Inside the dome of a survey drone, one piece carries the flight electronics, 77 g in all, at up to 3 g. It rests on four posts with M3 threads in their tops, at x ±83.5 and y ±22 mm from its centre. The flight controller has M3 holes on a 30.5 mm square at the centre; the computer has M2.5 holes at x 23.5 and 72.5, y -39 and 19. Both boards need at least 4 mm of air beneath. Three flat-bottomed modules also need a place: 32 x 52 mm at (-42, 0), 14 x 24 at (-69, -13) and 14 x 20 at (-69, 15). The dome leaves a circle 200 mm across, every gram counts, and 40 are needed a year.

The load is small and every mounting point lies in one plane, so a flat sheet does the job. I take 1 mm 5052, laser-cut, which is thick enough for clinched standoffs. Eight 4.2 mm holes take them, four for each board, and four 3.4 mm holes meet the posts.

A standoff of this size wants about 6 mm from its centre to the edge of the sheet, or the edge bulges and the grip suffers. That sets the edges near all eight. The middle window is 18 mm wide and leaves the flight controller's 6.25 mm; at 22 mm they would have 4.25. The computer's window is 38 mm wide and leaves its back two 6.2 mm to the rounded corners; at 40 mm they would have 5.2. The tab's front edge lies at y -45, 6 mm from the front two, where y -44 would leave 5, and its left corner at x 18 keeps the slanting side 6.7 mm from the nearer one. The extra sheet costs about 1 g.

The plate is 180 x 54 mm, with a tab out to y -45 only where the computer's front holes need it. Its farthest corner stays within 94 mm of the centre.

Three windows take out about 10 g. The one under the large module leaves a rim for its adhesive tape. The weakest section is at the middle, where 12 mm of sheet remain. If all 77 g stood there at 3 g, 2.3 N over the 167 mm span would give 48 MPa, well under the sheet's yield of about 190 MPa.

The model, in FreeCAD:

```python
"""Deck."""

import FreeCAD as App
import Part
from FreeCAD import Vector

DECK_T = 1
FOOT_X, FOOT_Y = 83.5, 22
FRAME_SCREWS = [(i * FOOT_X, j * FOOT_Y) for i in (1, -1) for j in (1, -1)]
CONTROLLER_HOLES = [(i * 15.25, j * 15.25) for i in (1, -1) for j in (1, -1)]  # 30.5 mm flight controller pattern
COMPUTER_X = 48
MODEM_X = -42
COMPUTER_HOLES = [(i * 24.5, y) for i in (1, -1) for y in (-39, 19)]  # 58 x 49 single-board computer pattern
M3_CLEAR = 3.4
CLINCH_HOLE = 4.2  # its centre stays 6 mm from every edge


def round_corners(solid, radius):
    return solid.makeFillet(radius, [e for e in solid.Edges if e.BoundBox.ZLength > DECK_T / 2])


def outline(points, radius):
    corners = [Vector(x, y, 0) for x, y in points]
    face = Part.Face(Part.makePolygon(corners + corners[:1]))
    return round_corners(face.extrude(Vector(0, 0, DECK_T)), radius)


def window(x, y, length, width, radius):
    box = Part.makeBox(length, width, DECK_T + 2, Vector(x - length / 2, y - width / 2, -1))
    return round_corners(box, radius)


def hole(x, y, diameter):
    return Part.makeCylinder(diameter / 2, DECK_T + 2, Vector(x, y, -1))


def make_deck():
    plate = outline([(90, 27), (-90, 27), (-90, -27), (COMPUTER_X - 34, -27), (COMPUTER_X - 30, -45), (COMPUTER_X + 29, -45), (90, -27)], 4)
    cuts = [
        window(0, 0, 18, 42, 5),
        window(COMPUTER_X, -8, 38, 58, 6),
        window(MODEM_X, 0, 24, 40, 5),
    ]
    cuts += [hole(x, y, M3_CLEAR) for x, y in FRAME_SCREWS]
    cuts += [hole(x, y, CLINCH_HOLE) for x, y in CONTROLLER_HOLES]
    cuts += [hole(COMPUTER_X + x, y, CLINCH_HOLE) for x, y in COMPUTER_HOLES]
    return plate.cut(cuts)


result = make_deck()
Part.show(result)
```
